Design the right-hand outer wall of a tow tractor's battery bay, 250 a year. From the truck's datum (x to the rear, y to the right, z up from the floor), it joins two 10 mm bulkheads at x = 200 to 210 and 538 to 548, which end at y = 387 and z = 908, a floor plate at z = 66 to 78, and a frame arm at z = 45 to 60. A rim lies on top at z = 908. In front it must close the gap to a cheek plate whose outer face is at y = 345.

The battery, 316 mm wide from x = 216 and standing from z = 180 to 808, must be visible and ventilated from this side; a separate bar holds it in. A 40 mm lifting bar passes through at x = 298, z = 110. Stay within x = 97 to 568 and y = 400, and at least 30 mm off the floor.

Wall and front return can be one piece, so I cut it from 8 mm S235 sheet and bend it once, with a 20 mm outside radius. The return starts at x = 100 and ends 1 mm short of the cheek, which takes up bending error. The outer face lies at y = 395, and the inner face meets bulkheads, floor and arm for welding.

A window of 324 x 692 mm spans the whole end of the battery and lets gas out. Its upper corners have 25 mm radii, since the frame is slim there: 38 mm remain above the window and 27 mm behind it.

The lower edge drops to 35 mm off the floor, so that there is steel around the lifting bar. Its 42 mm hole gives the bar 2 mm of play and leaves about 46 mm of plate below and 47 mm above. Ahead of the bay the edge rises to 62 mm. The wall is powder-coated after welding.

The lifting bar has to pass right across the truck, and five cables, the console stop button's among them, run lengthwise under the battery at about y = -235. Through holes at z = 105 they would lie at z = 90 to 116, where the bar would strike and crush them. I have therefore asked the bulkheads' designer to put these holes at z = 155 in both. The cables then lie about 9 mm above the bar and 14 mm below the battery, and I ask for them to be tied at both holes, so that they don't sag on to the bar.

Two neighbours have to follow. The rim of the front hole's rubber bush comes within 4 mm of the left stringer, so beside the bush I ask for that stringer to be welded on its inner face only. The cable that runs on to the rear must come down from z = 145 to about 112 in the 100 mm behind the bay, since the opening under the knee wall ends at z = 130.

CAD program (build123d, mm):

```python
"""Bay side right."""

import math
from build123d import *

X, Y, Z = Vector(1, 0, 0), Vector(0, 1, 0), Vector(0, 0, 1)
HALF = 395
CLEARANCE = 35
WALL_T, SIDE_T = 10, 8
BAY_TOP = 908
SEAM_X = 100
BAY_SIDE = [(SEAM_X, 62), (222, 62, 150), (330, CLEARANCE, 150), (548, CLEARANCE, 30), (563, 85, 30), (563, BAY_TOP), (SEAM_X, BAY_TOP)]
BAY_WINDOW = [(212, 178, 5), (536, 178, 5), (536, 870, 25), (212, 870, 25)]
JACK_HOLE, JACK_D = (298, 110), 42
CHEEK_Y = 335


def corners(points, inset=0.0, closed=True):
    """Each corner as one point, or as the three points of its arc; inset moves the line to its left."""
    spots, out = [Vector(p[0], p[1]) for p in points], []
    for k, p in enumerate(spots):
        a = (p - spots[k - 1]).normalized() if closed or k else (spots[1] - p).normalized()
        b = (spots[(k + 1) % len(spots)] - p).normalized() if closed or k < len(spots) - 1 else a
        turn = math.atan2(a.cross(b).Z, a.dot(b))
        left = (Vector(-a.Y, a.X) + Vector(-b.Y, b.X)).normalized()
        p = p + left * inset / math.cos(turn / 2)
        r = points[k][2] - math.copysign(1, turn) * inset if len(points[k]) > 2 else 0
        run = r * math.tan(abs(turn) / 2)
        out.append([p - a * run, p + left * math.copysign(r / math.cos(turn / 2) - r, turn), p + b * run] if r > 0 else [p])
    return out


def line_of(stops, closed=True):
    edges = []
    for k, here in enumerate(stops):
        there = stops[(k + 1) % len(stops)]
        if len(here) == 3:
            edges.append(Edge.make_three_point_arc(*here))
        if (there[0] - here[-1]).length > 1e-6 and (closed or k < len(stops) - 1):
            edges.append(Edge.make_line(here[-1], there[0]))
    return Wire(edges)


def outline(points, inset=0.0):
    """A face from its corners, with their radii."""
    area = sum(a[0] * b[1] - b[0] * a[1] for a, b in zip(points, [*points[1:], points[0]]))
    return Face(line_of(corners(points if area > 0 else points[::-1], inset)))


def strip(points, thick):
    """The section of a bent sheet: the line is one face, and the metal lies to its left."""
    return Face(line_of(corners(points, 0, False) + [c[::-1] for c in corners(points, thick, False)[::-1]]))


def disc(u, v, d):
    return Pos(u, v) * Face(Wire.make_circle(d / 2))


def side(y):
    return Plane((0, y, 0), X, -Y)


def make_bay_side_left():
    with BuildPart() as part:
        extrude(strip([(SEAM_X, -CHEEK_Y - WALL_T - 1), (SEAM_X, -HALF, 20), (600, -HALF)], SIDE_T), 1000, dir=Z)
        extrude(side(-HALF) * outline(BAY_SIDE), 80, dir=Y, mode=Mode.INTERSECT)
        extrude([side(-HALF) * outline(BAY_WINDOW), side(-HALF) * disc(*JACK_HOLE, JACK_D)], SIDE_T, dir=Y, mode=Mode.SUBTRACT)
    return part.part


left = make_bay_side_left()
with BuildPart() as part:
    mirror(left, about=Plane.XZ)

result = part.part
```
